To hold an air motor's speed, a valve must slide along a hollow 9.97 mm stem and close its two air ports as the speed rises; it turns with the stem at up to 12,000 rpm in oiled air. Taking the rear face of the stem's yoke as zero, the ports lie from 7.3 to 8.9 mm behind it, a fixed stop at 9 mm, and a shim at 10.5 mm that backs a spring of 12.2 mm bore, 14.4 mm outside and 9.5 mm fitted length. Two weights push rearward from inside the yoke's opposite slots, 2.5 mm wide with floors 5.1 mm from the axis, their toes touching 3.5 mm ahead of the face at 6.0 to 6.6 mm radius; they leave 7.6 mm radius free, the travel is 1.8 mm, the spring force rises from 17 to 23 N, and 1,000 sleeves are made a year.

Everything here hangs on where the rear edge stands. At rest it lies 7.2 mm behind the yoke, 0.1 mm short of the ports. After 1.8 mm it meets the stop at 9 mm, 0.1 mm past them. The ports are thus fully open at one end of the travel and fully covered at the other.

I turn the sleeve from bearing steel 100Cr6, harden it and grind the bore, since it slides on the stem and the toes rub its front. The 10 mm bore leaves 0.03 mm of clearance, enough to slide with little leakage.

A flange 1 mm thick and 15 mm across rests on the yoke and backs the whole width of the spring. The 11.9 mm tube behind it centres the coils. Two tongues, 2.3 mm wide, reach 3.5 mm forward into the yoke's slots to meet the toes. They also make the sleeve turn with the stem. Like the flange, they stay inside the 7.6 mm radius that the weights leave free.

The part in OpenSCAD (millimetres):

```openscad
// Governor sleeve. z runs rearward along the stem; the yoke's rear face is at z = 6.5 (YOKE_END).

$fn = 96;
EPS = 0.01;

PLAY = 0.1;
SHIM_BORE = 12;
BODY_D = 41;
YOKE_Z = 2.5;
YOKE_END = 6.5;
FORK_W = 2.5;
PIVOT_Z = (YOKE_Z + YOKE_END) / 2;
STEM_D = 10;
TRAVEL = 1.8;
TOE_R = 0.8;
TOE = [-4.2, -2.3];
SPRING_FITTED = 9.5;
SPRING_Z = YOKE_END + 1;
TONGUE_Z = PIVOT_Z + TOE[1] + TOE_R;
SHIM_Z = SPRING_Z + SPRING_FITTED;
SHUT_Z = SHIM_Z - 1.5;
VALVE_D = SHIM_BORE - PLAY;
VALVE_FLANGE_D = 15;
TONGUE_W = FORK_W - 2 * PLAY;
TONGUE_BORE = 10.8;
VALVE_END = SHUT_Z - TRAVEL;
VALVE_CHAMFER = 0.5;

// Outlines as [diameter, z], from the tongues up
VALVE_OUT = [
    [VALVE_FLANGE_D, TONGUE_Z],
    [VALVE_FLANGE_D, SPRING_Z],
    [VALVE_D, SPRING_Z],
    [VALVE_D, VALVE_END - VALVE_CHAMFER],
    [VALVE_D - 2 * VALVE_CHAMFER, VALVE_END]
];
VALVE_IN = [
    [TONGUE_BORE, TONGUE_Z],
    [TONGUE_BORE, YOKE_END],
    [STEM_D, YOKE_END + 0.4],
    [STEM_D, VALVE_END]
];


// Half section of a turned piece, ready to revolve.
module section(outside, inside) {
    inward = [for (i = [len(inside) - 1 : -1 : 0]) inside[i]];
    polygon([for (p = concat(outside, inward)) [p[0] / 2, p[1]]]);
}


// Straight cuts that open outward from the radius root, and downward from the top of their length.
module notches(count, root, width, start, length, angle = 0) {
    for (i = [0 : count - 1])
        rotate([0, 0, angle + i * 360 / count])
            translate([root, -width / 2, start - EPS])
                cube([BODY_D, width, length + EPS]);
}


module flats(across, start, length, angle = 90) {
    notches(2, across / 2, BODY_D, start, length, angle);
}


module sleeve() {
    difference() {
        rotate_extrude() section(VALVE_OUT, VALVE_IN);
        flats(TONGUE_W, TONGUE_Z, YOKE_END - TONGUE_Z);  // leaves two tongues, which the weights' toes push
    }
}

sleeve();
```
